A toy's battery must sit without rattling, and its soft front end must not knock on hard plastic. The pack weighs 10 g and is 38 mm long, 20 wide and 7.5 thick. Some packs are up to 39 long. A catch at a fixed place holds its rear end.

Ahead of it are two plastic stops, one each side of an open gap for the owner's finger. Taking the pack's centreline and underside as datum, each stop's face runs from 6.5 to 10.5 mm sideways and from 0 to 7.8 up, with inside corners of R0.5. With a 38 mm pack the space in front of it is 2.1 mm at the foot, and the stops lean away by 3°. In a crash the pack pushes forward with 2 N, shared by both stops. One of these parts goes on each stop, 200,000 a year.

Foam takes up both the lean of the stops and the spread in pack length. I make it 3 mm thick. With a 38 mm pack the space grows from 2.1 at the foot to about 2.5 at the top, so the foam is squeezed at every height and the pack can't rattle lengthwise. A 39 mm pack still leaves 1.1 at the foot.

The outline is 6 x 3.5 mm, which lies on the 4 mm wide face and leaves the finger's gap free. Corners of R0.6 suit a simple die and are less apt to peel than sharp ones. The pads are cut from self-adhesive strip, so fitting one is a single press. Each takes about 1 N in a crash, over 21 mm², or 0.05 MPa.

The part in CadQuery (millimetres):

```python
"""Cell pad, drawn flat about its own middle: x runs up the stop, y sideways, and z = 0 is the sticky side."""

import cadquery as cq

PAD_CORNER = 0.6
CELL_PAD = (6, 3.5, 3)


def foam_pad(long, wide, thick):
    return (
        cq.Workplane("XY")
        .rect(long, wide)
        .extrude(thick)
        .edges("|Z")
        .fillet(PAD_CORNER)
    )


result = foam_pad(*CELL_PAD)
```
